Inside a covered linear module runs a carriage; outside, above the cover, sits the plate that carries a gantry's bridge. Design the piece that joins them round the cover. Quantity: 400 a year.

Heights are from the module's underside, x and y from the carriage's middle, x along the travel.
- **Cover:** stands still, 78 wide, top at 57, upper corners of 3 mm radius.
- **Carriage:** wings 100 long and 99 wide overall, tops at 31.5. Six M4 threads at x = 0 and ±43.5, y = ±44. Two 3 mm dowels stand 3.8 out of them at (-12, 44) and (12, -44).
- **Bridge plate:** rests on your part and is bolted through it into the carriage. It needs two 3 mm dowels at (-12, -44) and (12, 44).

The bridge puts up to 100 N on one carriage, and people lean on it with another 150 N. It must sit square to the travel.

The part is an arch, 100 x 99 mm like the wings, milled from a 6061 block in two set-ups. It clears the cover by 0.7 mm at the sides and top.

That leaves legs 9.8 mm wide. The M4 screws run down through them in 4.5 mm holes, with 2 mm of metal on the cover's side, so the load goes straight from plate to wings. The top is at 63, which makes the roof 5.3 mm thick.

The roof's middle is cut 1 mm lower over a width of 66 mm. The bridge plate therefore rests on two pads above the legs and cannot rock on the middle.

In the feet, one dowel enters a round hole and the other a 3 x 4 mm slot that points at it. Direction is set, but the dowels' distance need not match exactly. The upper dowels sit in round holes on the other diagonal, clear of the lower ones.

The part in CadQuery (millimetres):

```python
"""Y yoke. Closes the slider round the cover."""

import math
import cadquery as cq

UNDER_REAMER = 0.5
COVER_R, COVER_GAP, RELIEF = 3, 0.7, 1
SHORT_DOWEL, DOWEL_SEAT, YOKE_DOWEL = (3, 8), 4.2, 12  # two in each joint that sets one axis square or parallel to another
DOWEL_SLOT = 4  # one dowel of each pair stands in a slot of this length, which leaves their distance free

height, cover = 57, 78
slider, wing, foot, top = 100, 49.5, 31.5, 63
relief = 33
screw_clear, screw_pitch, screw_y = 4.5, 43.5, 44
arch = (cover / 2 + COVER_GAP, height + COVER_GAP)  # the yoke round the cover
wing_dowels = [(-YOKE_DOWEL, screw_y), (YOKE_DOWEL, -screw_y)]  # under the yoke
yoke_dowels = [(x, -y) for x, y in wing_dowels]  # on top of it


def reamed(body, points, z, way):
    """Blind dowel holes, with room under the reamer."""
    d = SHORT_DOWEL[0]
    face = cq.Workplane("XY", origin=(0, 0, z))
    holes = face.pushPoints(points).circle(d / 2).extrude(way * DOWEL_SEAT)
    room = face.pushPoints(points).circle((d - 0.2) / 2).extrude(way * (DOWEL_SEAT + UNDER_REAMER))
    return body.cut(holes).cut(room)


channel = (
    cq.Workplane("XY", origin=(0, 0, foot))
    .box(slider, 2 * arch[0], arch[1] - foot, centered=(True, True, False))
    .edges("|X and >Z")
    .fillet(COVER_R)
)
yoke = (
    cq.Workplane("XY", origin=(0, 0, foot))
    .box(slider, 2 * wing, top - foot, centered=(True, True, False))
    .cut(channel)
    .copyWorkplane(cq.Workplane("XY", origin=(0, 0, top)))
    .rarray(screw_pitch, 2 * screw_y, 3, 2)
    .hole(screw_clear)
    .copyWorkplane(cq.Workplane("XY", origin=(0, 0, top)))
    .rect(slider, 2 * relief)
    .cutBlind(-RELIEF)
)

# A slot and a round hole, in the piece that is set on two dowels
slot, hole = wing_dowels
toward = math.degrees(math.atan2(hole[1] - slot[1], hole[0] - slot[0]))
yoke = yoke.cut(
    cq.Workplane("XY", origin=(*slot, foot))
    .slot2D(DOWEL_SLOT, SHORT_DOWEL[0], toward)
    .extrude(DOWEL_SEAT)
)
yoke = reamed(yoke, [hole], foot, 1)
yoke = reamed(yoke, yoke_dowels, top, -1)

result = yoke
```
